A carer steers a patient lifter by a loop of 25 × 2 mm steel tube, and this piece joins each end of the loop to the machine. Measured from the centreline, the loop's tube starts at x = 120, its axis pointing along x. The machine offers a flat steel bar, 38 mm wide and reaching to x = 85, with two M6 threads at x = 70, 10 mm to either side of the tube's axis. The grip lies 313 mm from that axis. The carer may lean on it with 400 N square to the loop, shared by both ends. The joint should look like one continuous tube and be easy to wipe. Two per machine make 2,000 a year.

The lean twists each end with 400 × 313 / 2 = 63 N·m, and a flat that can be screwed down is poor in torsion. Pressing the loop's own 2 mm wall shut would give a flat 4 mm thick and about 327 MPa of shear. S355 yields at 205 in shear, so it fails.

This piece is therefore S355 tube of the same 25 mm outside diameter but with a 4 mm wall. Pressed shut it is 37 × 8 mm and sees about 90 MPa. If its two plies worked quite separately they would see 169 MPa, still below yield. It is pressed hot so that the folds don't crack.

The flat runs from x = 53 to 85, opens to a round section by x = 115, and stays round to the butt weld at 120, which can be dressed flush. The two 6.6 mm screw holes are drilled after welding, so that both ends match the bar.

The model, in CadQuery:

```python
"""Handle end. Pressed flat hot, so that its folds don't crack. Its holes are drilled in a jig once both ends are on the loop."""

import math
import cadquery as cq

SIDES = (1, -1)
HANDLE_D = 25
HANDLE_END = 53
HANDLE_FLAT = 32
HANDLE_SCREW = (70, 10)
HANDLE_END_WALL, HANDLE_SEAM_X = 4, 120  # the flats take the loop's whole twist, so its ends are of thick tube, welded on and dressed flush


def sin(degrees):
    return math.sin(math.radians(degrees))


def cos(degrees):
    return math.cos(math.radians(degrees))


def step(point, length, degrees):
    return (point[0] + length * cos(degrees), point[1] + length * sin(degrees))


HANDLE_SCREWS = [(s * HANDLE_SCREW[0], t * HANDLE_SCREW[1]) for s in SIDES for t in SIDES]
HANDLE_NECK = HANDLE_END + HANDLE_FLAT + 1.2 * HANDLE_D  # the tube is round again from here
FLAT_W = math.pi * (HANDLE_D - HANDLE_END_WALL) / 2 + HANDLE_END_WALL


def section(x, pressed, wall=0):
    """The tube's outside or bore at x: round, or pressed shut."""
    half, high = FLAT_W / 2 - wall, HANDLE_END_WALL - 0.95 * wall
    flat = [(half, 0), (half - high, high), (0, high), (high - half, high)]
    p = [*flat, *[(-u, -v) for u, v in flat]] if pressed else [step((0, 0), HANDLE_D / 2 - wall, a) for a in range(0, 360, 45)]
    outline = cq.Workplane("YZ", origin=(x, 0, 0)).moveTo(*p[-1])
    for k in (0, 2, 4, 6):
        if pressed and k % 4:
            outline = outline.lineTo(*p[k + 1])
        else:
            outline = outline.threePointArc(p[k], p[k + 1])
    return outline.close().val()


stations = [(HANDLE_END + HANDLE_FLAT, True), (HANDLE_NECK, False), (HANDLE_SEAM_X, False)]
outside = cq.Solid.makeLoft([section(*at) for at in [(HANDLE_END, True), *stations]], True)
bore = cq.Solid.makeLoft([section(*at, HANDLE_END_WALL) for at in stations], True)
holes = cq.Workplane("XY").pushPoints(HANDLE_SCREWS[:2]).circle(3.3).extrude(HANDLE_D / 2, both=True)

result = cq.Workplane(obj=outside).cut(cq.Workplane(obj=bore)).cut(holes)
```
